- This is the middle housing of a servo motor. It holds the stator, takes its torque and sheds about 50 W of copper loss, besides the iron loss.
- Datum: front joint face, distances backward; the rear joint is at 81 mm.
- Stator: steel stack 75.00 to 75.09 mm across, from 3 to 67 mm, inserted from the rear with epoxy that cures at 120 °C. A tab 3 mm wide and 1 mm high runs along it at 255 degrees, seen from the front.
- End brackets: spigots of 73.94 mm, 2.5 mm deep in front, and 74.94 mm, 2 mm deep behind. A frame ring 8 mm long lies between the front bracket and the front joint face; the front spigot passes through it.
- Four M4 screws run through at (21, 36) and its quarter turns. The tips of four M3 cover screws reach the rear joint at (-21, 36) and its quarter turns, and need room there.
- Outside: 80 mm square; M6 bolts and their driver pass along each corner at (31.8, 31.8).
- A plug 9.8 mm wide enters through the middle of the top, from 78.2 mm to past the rear joint. A hood 21.5 mm wide, with a gasket under it, covers this place from 66.5 mm to past the rear joint.
- Peak torque 7.1 N m; -20 to 110 °C.
- 20,000 a year.

The section is the same from end to end and only 1.5 mm thick behind the corner hollows. A casting's draft would use that up, so I extrude it in 6063-T6, with the screw holes and the tab's groove in the profile. It is then sawn, notched and bored.

The main bore is 75 H7. It steps down to 74 mm at 3 mm from the front, which gives the stack a stop 0.5 mm high. The largest stack is 0.09 mm tight. At the 120 °C cure the smallest has up to 0.11 mm of gap, which the epoxy fills before the frame shrinks onto it.

The groove is 3.1 mm wide and 1.3 mm deep. At the peak the tab presses on it with 7.1 / 0.038 = 187 N. It passes outside the spigots, so the joint faces need sealant.

A window 10.6 mm wide and 5.5 mm long, open to the rear end, lets the plug in with 0.4 mm a side.

CAD program (CadQuery, mm):

```python
"""Frame. The front joint face is z = 0, the frame runs back to z = -81, and +y is the top.

Names that end in _Z count from the motor's mounting face, 23 mm ahead of that joint.
"""

import math
import cadquery as cq

SIDE = 80
FLAT = 51  # width of each side between the corner reliefs
RELIEF_R = 7
EDGE_R = 2.5
FRAME_Z = -23  # frame ring to frame
REAR_Z = -104  # frame to rear bracket
FRAME_L = FRAME_Z - REAR_Z
SCREW_AT = (21, 36)
CLEARANCE = {2: 2.4, 3: 3.4, 4: 4.5}
BORE_D = 75  # H7
FRONT_BORE_D = 74  # ahead of the stack, which stops on the step between the two bores
LEAD_IN = 0.5
NOTCH_W = 10.6  # the phase plug goes in through this window
NOTCH_L = 5.5
NOTCH_R = 3
STACK_Z = -26
TAB_GROOVE = (3.1, 1.3)
TAB_ANGLE = 255


def polar(radius, angle):
    return radius * math.cos(math.radians(angle)), radius * math.sin(math.radians(angle))


def turned(point, angle):
    c, s = polar(1, angle)
    return point[0] * c - point[1] * s, point[0] * s + point[1] * c


TIE_SCREWS = [turned(SCREW_AT, 90 * k) for k in range(4)]
COVER_SCREWS = [(-x, y) for x, y in TIE_SCREWS]


def body(length):
    """The motor's section, run back from z = 0."""
    return (
        cq.Workplane("XY")
        .rect(SIDE, FLAT)
        .extrude(-length)
        .union(cq.Workplane("XY").rect(FLAT, SIDE).extrude(-length))
        .edges("|Z")
        .filter(lambda e: max(abs(e.Center().x), abs(e.Center().y)) < SIDE / 2 - 1)
        .fillet(RELIEF_R)
        .faces(">X or <X or >Y or <Y")
        .edges("|Z")
        .fillet(EDGE_R)
    )


screw_holes = (
    cq.Workplane("XY")
    .pushPoints(TIE_SCREWS + COVER_SCREWS)
    .circle(CLEARANCE[4] / 2)
    .extrude(-FRAME_L)
)

# groove for the stack's tab
tab_groove = (
    cq.Workplane("XY", origin=(0, 0, -FRAME_L))
    .box(BORE_D / 2 + TAB_GROOVE[1], TAB_GROOVE[0], FRAME_L, centered=(False, True, False))
    .faces(">X")
    .edges("|Z")
    .fillet(0.4)
    .rotate((0, 0, 0), (0, 0, 1), TAB_ANGLE)
)

front, r, c, shoulder = FRONT_BORE_D / 2, BORE_D / 2, LEAD_IN, STACK_Z - FRAME_Z
bore = (
    cq.Workplane("XZ")
    .polyline([(0, 0), (front + c, 0), (front, -c), (front, shoulder), (r, shoulder), (r, c - FRAME_L), (r + c, -FRAME_L), (0, -FRAME_L)])
    .close()
    .revolve(360, (0, 0), (0, 1))
)

# window for the phase plug
window = (
    cq.Workplane("XY", origin=(0, 0, -FRAME_L))
    .box(NOTCH_W, SIDE / 2, 2 * NOTCH_L, centered=(True, False, True))
    .edges("|Y")
    .fillet(NOTCH_R)
)

result = body(FRAME_L).cut(screw_holes).cut(tab_groove).cut(bore).cut(window)
```
